A child's finger needs something larger than a bare switch to press. Design the cap for it; z = 0 is the circuit board's top, on the switch's axis.

The switch body is 4.5 mm square and 3.2 mm high. Its round plunger, 2.5 mm thick, ends at 5 mm and moves 0.25 mm at 1.6 N. Solder feet 0.25 mm high stick out along y. The case's top is 1.3 mm thick and lies on the board, with a window that reaches 6.25 mm to each side in x and at least 9 mm in y. The board is 1 mm thick and has two slots, 2.8 mm wide, from x = 2.85 to 8.05 on each side. Below it, rails begin at x = ±7.8.

The cap goes on before the case, and must not come out afterwards, even if pulled. 60,000 a year.

A press fit alone could be pulled off, and a loose cap is a small part in a child's hand. So two legs go down through the board's slots, and lugs at their feet reach out to 7.3 mm. Once the case is on, its top covers the lugs by 1 mm and the cap is captive. The lugs stop 0.5 mm short of the rails and have 0.1 mm of room above.

The cap is 10 × 9 mm and 2.5 mm thick, with its underside at z = 3.7. That leaves 0.5 mm over the switch body for 0.25 mm of travel. A round skirt surrounds the body and ends at 0.7 mm, above the solder feet.

The bore is a hexagon, 2.41 mm across flats. The plunger crushes the six flats, which grips evenly without tight tolerances.

In moulded ABS, the legs splay by 3° so that two tongues of the tool can reach down and form the lugs without slides.

The model, in CadQuery:

```python
"""Key. Pressed on the switch's plunger, which crushes the flats of its bore; two lugs in slots of the board reach under the case's top
and keep it captive. z = 0 is the board's top."""

import math
import cadquery as cq

DRAFT = 0.6  # on all deep walls of the mouldings
TAPER = math.tan(math.radians(DRAFT))
KEY = (10, 9, 2.5)
KEY_UNDER = 3.7
KEY_SKIRT_D = 8.6
KEY_GRIP, KEY_LEG, KEY_LUG_X, KEY_LUG_Z = 0.09, (1.4, 2), 7.3, (-1.3, -0.1)
KEY_SPLAY = math.tan(math.radians(3))  # of its legs
KEY_SWITCH = (4.5, 3.2, 2.5, 5)

plunger, high = KEY_SWITCH[2:]
edge, (leg_t, leg_w), (foot, lug_top) = KEY[0] / 2, KEY_LEG, KEY_LUG_Z

down = KEY_UNDER - foot
leg = (
    cq.Workplane("XY", origin=(edge - leg_t / 2, 0, foot))
    .center(down * KEY_SPLAY, 0)
    .rect(leg_t, leg_w - 2 * down * TAPER)
    .workplane(offset=down)
    .center(-down * KEY_SPLAY, 0)
    .rect(leg_t, leg_w)
    .loft(ruled=True)
)
lug = cq.Workplane("XY", origin=(edge - 0.5, 0, foot)).box(
    KEY_LUG_X - edge + 0.5, leg_w - 0.4, lug_top - foot, centered=(False, True, False)
)
leg = leg.union(lug)

outline = cq.Sketch().rect(KEY[0], KEY[1]).vertices().fillet(0.6)
part = (
    cq.Workplane("XY", origin=(0, 0, KEY_UNDER))
    .placeSketch(outline)
    .extrude(KEY[2], taper=DRAFT)
    .faces(">Z")
    .edges()
    .chamfer(0.3)
)

skirt_r, skirt_end = KEY_SKIRT_D / 2, 0.7
narrowing = (KEY_UNDER - skirt_end) * TAPER
skirt = (
    cq.Workplane("XZ")
    .polyline(
        [
            (skirt_r - 1, KEY_UNDER),
            (skirt_r, KEY_UNDER),
            (skirt_r - narrowing, skirt_end),
            (skirt_r - 1 + narrowing, skirt_end),
        ]
    )
    .close()
    .revolve(360, (0, 0, 0), (0, 1, 0))
)

bore = cq.Workplane("XY").polygon(6, (plunger - KEY_GRIP) / math.cos(math.radians(30))).extrude(high)

result = (
    part.union(skirt)
    .union(leg)
    .union(leg.rotate((0, 0, 0), (0, 0, 1), 180))
    .cut(bore)
)
```
